Background: a prosthetic foot needs a standard pyramid on top of its spring, so that the shank can be aligned on it.

Datum: centre of the pyramid's dome; x forward, z up.
- Dome: radius 25. The shank's receiver seats on it between a 26.5 mm square opening and 34 mm diameter.
- Pyramid: four flanks at 14 degrees, widening upward, 11.5 across at z = 24.5; top at z = 36.5; within 21 mm diameter. Four M8 set screws press on the flanks at z = 30.2.
- The receiver's lower rim, radius 18 at z = 18.3, must tilt 7 degrees each way.
- Foot spring: flat face at z = 10, from x = -38 to 17, about 50 wide at x = 0 and 40 at x = -28. Two M5 screws come up through it at x = -28, y = ±9, and reach z = 16.
- Load: 1,500 N down; at push-off 1,800 N upward on the spring at x = 106.
- Sweat and rain. 4,000 a year.

Set screws bite into the flanks, so the pyramid must be hard, and it lives in a damp shoe: hardenable 420 stainless. Dome, pyramid and foot plate in one piece leave no joint to work loose. Investment casting forms them together; the base is then faced and the holes tapped.

The plate is 5 mm thick, from z = 10 to 15. A rim tilted by 7 degrees comes down to about z = 16, so 1 mm stays free. The plate is 42 mm wide and runs from x = -37 to 21, with 15 mm corners.

At push-off the spring levers about the front end of its flat, at x = 17. The screws hold 1,800 x 89/45 = 3.6 kN, or 1.8 kN each, in 5 mm of thread.

A 28 mm hollow, 6.5 mm deep, is cast into the base under the dome. It saves mass and evens out the metal. Its upper edge has a 2 mm radius, and the foot of each flank has one too.

The part in OpenSCAD (millimetres):

```openscad
/* Foot adapter. */

$fn = 96;
eps = 0.01;

ANKLE_HEIGHT = 41;
DOME_R = 25;
DOME_TOP = 23.5;
PYRAMID_FOOT = 24.5;
PYRAMID_TOP = 36.5;
PYRAMID_NECK = 11.5;
PYRAMID_FLANK = 14;
PYRAMID_D = 21;  // over the corners; the pyramid is one piece with its dome
PYRAMID_CHAMFER = 1.5;
PYRAMID_ROOT = 2;
KEEL_TOP = 51;
KEEL_HEEL = -37;
ANKLE_BOLTS = [for (y = [-9, 9]) [-28, y]];
ADAPTER_BASE = KEEL_TOP - ANKLE_HEIGHT;
ADAPTER_TOP = 15;
ADAPTER_FRONT = 21;
ADAPTER_WIDTH = 42;
HEEL_CORNER = 15;
ADAPTER_HOLLOW = [28, 6.5];  // diameter, depth
HOLLOW_FILLET = 2;
ADAPTER_THREAD = 5;

// What is cut away beside one flank.
module pyramid_flank() {
    slope = tan(PYRAMID_FLANK);
    tip = PYRAMID_TOP + 1 + PYRAMID_ROOT;
    function flank(z) = [PYRAMID_NECK / 2 + (z - PYRAMID_FOOT) * slope, z];
    rotate([90, 0, 0])
        linear_extrude(30, center = true)
            offset(r = PYRAMID_ROOT) offset(delta = -PYRAMID_ROOT)
                polygon([flank(DOME_TOP), [15, DOME_TOP], [15, tip], flank(tip)]);
}

// The flanks' floor also cuts the dome flat at DOME_TOP.
module dome_and_pyramid(foot) {
    difference() {
        union() {
            rotate_extrude()
                intersection() {
                    circle(DOME_R);
                    translate([0, foot - eps]) square(DOME_R);
                }
            translate([0, 0, foot])
                cylinder(d = PYRAMID_D, h = PYRAMID_TOP - PYRAMID_CHAMFER - foot);
            translate([0, 0, PYRAMID_TOP - PYRAMID_CHAMFER])
                cylinder(r1 = PYRAMID_D / 2, r2 = PYRAMID_D / 2 - PYRAMID_CHAMFER, h = PYRAMID_CHAMFER);
        }
        for (turn = [0:90:270])
            rotate([0, 0, turn]) pyramid_flank();
    }
}

module heel_plan(front, width) {
    translate([(KEEL_HEEL + front) / 2, 0])
        offset(r = HEEL_CORNER)
            square([front - KEEL_HEEL - 2 * HEEL_CORNER, width - 2 * HEEL_CORNER], center = true);
}

module adapter_outside() {
    translate([0, 0, ADAPTER_BASE])
        linear_extrude(ADAPTER_TOP - ADAPTER_BASE)
            heel_plan(ADAPTER_FRONT, ADAPTER_WIDTH);
    dome_and_pyramid(ADAPTER_TOP);
}

module adapter_hollow() {
    r = ADAPTER_HOLLOW[0] / 2;
    top = ADAPTER_HOLLOW[1];
    translate([0, 0, ADAPTER_BASE])
        rotate_extrude()
            polygon([
                [0, -1],
                [r, -1],
                for (i = [0:24])
                    [r - HOLLOW_FILLET, top - HOLLOW_FILLET]
                        + HOLLOW_FILLET * [cos(i * 90 / 24), sin(i * 90 / 24)],
                [0, top]
            ]);
}

module adapter_holes() {
    for (at = ANKLE_BOLTS)
        translate([at[0], at[1], ADAPTER_BASE - 1])
            cylinder(d = ADAPTER_THREAD, h = ADAPTER_TOP - ADAPTER_BASE + 2);
}

difference() {
    adapter_outside();
    adapter_hollow();
    adapter_holes();
}
```
